- Hinge pin at either end of the short link that holds up a wheelchair's folding seat.
- Datum: the face of the plate it screws into. That is aluminium with an M8 thread, 10 mm thick at one end of the link and 15 mm at the other.
- The link turns on a plain bush: 12 mm bore, 9.6 mm long, 20 mm flange. It needs up to 1 mm of end play.
- Load: 1.2 kN across the pin, up to 6.5 mm from the datum face, when the user sits on the front edge; the link swings about 160°.
- A moving cover passes 21 mm from the datum face.
- Must come out with a hand tool from the link's side.
- 1,200 a year, in damp cleaning.

One shoulder screw does for hinge pin and fastening. The shank is 11.94 mm across and 10.5 mm long, so the 9.6 mm bush keeps 0.9 mm of play however hard the screw is tightened.

The load acts up to 6.5 mm from the plate, which makes 7.8 Nm. The shoulder, clamped on the plate's face, takes it: to stay shut all round, its ring of contact, 11.3 mm outside and 8 mm inside, asks for 3.7 kN of clamping, and an M8 tightened to 10 Nm gives about 6 kN. Medium thread locker keeps the swinging link from working the screw loose, and still lets a hand key undo it. Behind the shoulder come 2 mm of relief and 8 mm of thread, which just fill the 10 mm plate without standing out.

The head is 18 mm across to hold the bush, and only 3 mm thick, so it ends 13.5 mm from the datum face, clear of the cover. A 5 mm hexagon socket, 4 mm deep, reaches on into the shank. I turn the screw from C45, broach the socket and zinc plate it.

CAD program (build123d, mm):

```python
"""Short pivot screw."""

import math
from functools import cache
from build123d import *

THIN_PLATE = 6
THICK_PLATE = 12
LEG_T = 15
PIN_D = 12
PIN_PLAY = 0.06
PIN_HEAD_D = 18
PIN_HEAD_T = 3
PIN_SOCKET = 5
PIN_RELIEF = 2
SHORT_THREAD = 8
LINK_Y = 250
CHEEK_IN = LINK_Y - THICK_PLATE / 2 - THIN_PLATE
BEAM_WALL = 2.5
BEAM_IN = CHEEK_IN - BEAM_WALL
LEG_IN = BEAM_IN - LEG_T
BACK_OUT = CHEEK_IN - THICK_PLATE
BACK_IN = BACK_OUT - THICK_PLATE
SEAT_SPACER = 3
SEAT_OUT = BACK_IN - 1 - SEAT_SPACER
SUBTRACT = Mode.SUBTRACT


def outline(*corners):
    """A face through corners (x, y) or (x, y, radius)."""
    if sum(a[0] * b[1] - a[1] * b[0] for a, b in zip(corners, corners[1:] + corners[:1])) < 0:
        corners = corners[::-1]
    spots = [Vector(c[0], c[1]) for c in corners]
    ends = []
    for k, (spot, corner) in enumerate(zip(spots, corners)):
        back, ahead = (spots[k - 1] - spot).normalized(), (spots[(k + 1) % len(spots)] - spot).normalized()
        radius, half = corner[2] if len(corner) > 2 else 0, math.radians(back.get_angle(ahead)) / 2
        reach = radius / math.tan(half)
        ends.append((spot + back * reach, spot + (back + ahead).normalized() * (radius / math.sin(half) - radius), spot + ahead * reach) if radius else (spot, None, spot))
    edges = []
    for (_, _, last), (start, middle, end) in zip(ends[-1:] + ends, ends):
        if (start - last).length > 1e-6:
            edges.append(Edge.make_line(last, start))
        if middle is not None:
            edges.append(Edge.make_three_point_arc(start, middle, end))
    return Face(Wire(edges))


def half_section(outside, inside=(), start=0):
    """Half the section of a turned piece. Steps (diameter, length) or (diameter, length, chamfer) follow each other along z."""
    def contour(steps, way):
        points, z = [], start
        for k, (d, length, *chamfer_size) in enumerate(steps):
            before, after = (chamfer_size[0] if chamfer_size and (not 0 <= n < len(steps) or way * (d - steps[n][0]) > 0) else 0 for n in (k - 1, k + 1))
            points += [(d / 2 - way * before, z), (d / 2, z + before), (d / 2, z + length - after), (d / 2 - way * after, z + length)]
            z += length
        return points

    points = contour(outside, 1) + contour(inside or [(0, sum(step[1] for step in outside))], -1)[::-1]
    return Plane.XZ * outline(*(p for k, p in enumerate(points) if math.dist(p, points[k - 1]) > 1e-6))


def drilled(d, depth):
    """A blind hole down from the origin, with the drill's point."""
    return Solid.revolve(Plane.XZ * outline((0, 0), (d / 2, 0), (d / 2, -depth), (0, -depth - 0.3 * d)), 360, Axis.Z)


SHORT_SHANK = LEG_IN - SEAT_OUT


def pivot_screw(shank, thread_length):
    """A shoulder screw, head up. z = 0 is the underside of its head; the plate's face, the brief's datum, lies at z = -shank."""
    with BuildPart() as part:
        revolve(half_section([(8, thread_length, 0.8), (6.2, PIN_RELIEF), (PIN_D - PIN_PLAY, shank, 0.3), (PIN_HEAD_D, PIN_HEAD_T, 0.8)], start=-shank - PIN_RELIEF - thread_length), Axis.Z)
        with Locations((0, 0, PIN_HEAD_T)):
            add(drilled(PIN_SOCKET, 6), mode=SUBTRACT)
        with BuildSketch(Plane.XY.offset(PIN_HEAD_T)):
            RegularPolygon(PIN_SOCKET / 2, 6, major_radius=False)
        extrude(amount=-4, mode=SUBTRACT)
    return part.part


@cache
def make_short_pivot_screw():
    return pivot_screw(SHORT_SHANK, SHORT_THREAD)


result = make_short_pivot_screw()
```
